- Underside of a mine-clearing head on an excavator's arm. It carries the tines and is rocked over the soil through about 30 degrees.
- 36 tines in six rows of six. Each has an M24 stud with a nut above and a 41 mm hexagon collar below, must stand square to the plate, and reaches 215 mm down to a 26 mm tip.
- Mines of 80 mm must not pass between tips across the direction of travel.
- It hangs on two rows of three posts, 36 mm in diameter, 252 mm apart, tapped M16 and screwed from below. Datum: the rear row's end faces, which rise 8 degrees toward the front. The front row's lie 340 mm ahead and 104 mm higher, rising 26 degrees.
- Loads: 15 kN upward, at worst on one row; stones and blasts.
- It must come off in the field.
- Twelve a year.

Rocking asks for a curved plate, but studs and collars want flat seats. So I bend it into six flats of 120 mm, each 6 degrees steeper than the last, from 2 to 32 degrees. Every flat carries one row, and the second and fifth match the posts.

Across, the tines stand 84 mm apart, which leaves 58 mm between tips. The plate is 570 wide, enough to take the outer posts beyond the outer tines. The holes are 25 mm, so a 41 mm collar keeps 8 mm of seat all round; the six M16 screws have 17.5 mm holes.

The end rows hang 120 mm beyond the posts. With all 15 kN on one, the section through the holes has 367 mm of width left: 15,000 × 120 / (367 × 10² / 6) = 294 MPa in 10 mm plate. Wear steel of 450 HB carries that easily and resists stones. It is laser cut, bent to an inside radius of 30 mm, three times its thickness, and drilled.

The model, in CadQuery:

```python
"""Tine plate, with x forward, y up and z across.

The origin is the head's pivot on the arm, 51 ahead of the middle of the rear posts' end faces and 728 above it.
"""

from math import cos, radians, sin, tan
import cadquery as cq

PLATE = 10
CLEAR = {3: 3.4, 4: 4.5, 6: 6.6, 8: 9, 10: 11, 12: 13.5, 14: 15.5, 16: 17.5, 20: 22, 24: 26}  # ISO 273 medium
TINE_PLATE_WIDE, TINE_PLATE_START, FACET, FACET_ANGLES, FACET_BEND = 570, (-229, -750), 120, (2, 8, 14, 20, 26, 32), 30
TINES_ACROSS = 6
TINE_PITCH = 84
TINE_HOLE = 25
HEAD_POST_Z = (-252, 0, 252)
HEAD_POST_ROWS = (1, 4)


def polar(r, angle, centre=(0, 0)):
    return centre[0] + r * cos(radians(angle)), centre[1] + r * sin(radians(angle))


FACET_CORNERS = [TINE_PLATE_START]
for angle in FACET_ANGLES:
    FACET_CORNERS.append(polar(FACET, angle, FACET_CORNERS[-1]))
FACETS = list(zip(FACET_CORNERS, FACET_ANGLES))
TINE_Z = [(k - (TINES_ACROSS - 1) / 2) * TINE_PITCH for k in range(TINES_ACROSS)]

# how far each bend reaches into the facets beside it
SETBACK = (FACET_BEND + PLATE) * tan(radians((FACET_ANGLES[1] - FACET_ANGLES[0]) / 2))


def flats(left):
    """The ends of the facets' flat lengths, so far to the left of the facet line."""
    lines = []
    for k, (corner, angle) in enumerate(FACETS):
        start = SETBACK if k > 0 else 0
        end = FACET - SETBACK if k < len(FACETS) - 1 else FACET
        side = polar(left, angle + 90, corner)
        lines.append((polar(start, angle, side), polar(end, angle, side)))
    return lines


def holes(body, row, d, across):
    """Holes square through one facet, from its underside."""
    corner, angle = FACETS[row]
    seat = cq.Plane(
        origin=(*polar(FACET / 2, angle, corner), 0),
        xDir=(0, 0, 1),
        normal=(*polar(1, angle - 90), 0),
    )
    return body.copyWorkplane(cq.Workplane(seat)).pushPoints([(z, 0) for z in across]).hole(d, 2 * PLATE)


under, over = flats(0), flats(PLATE)

section = cq.Workplane("XY").moveTo(*under[0][0]).lineTo(*under[0][1])
for start, end in under[1:]:
    section = section.tangentArcPoint(start, relative=False).lineTo(*end)
section = section.lineTo(*over[-1][1]).lineTo(*over[-1][0])
for start, end in reversed(over[:-1]):
    section = section.tangentArcPoint(end, relative=False).lineTo(*start)

part = section.close().extrude(TINE_PLATE_WIDE / 2, both=True)
for row in range(len(FACETS)):
    part = holes(part, row, TINE_HOLE, TINE_Z)
for row in HEAD_POST_ROWS:
    part = holes(part, row, CLEAR[16], HEAD_POST_Z)

result = part
```
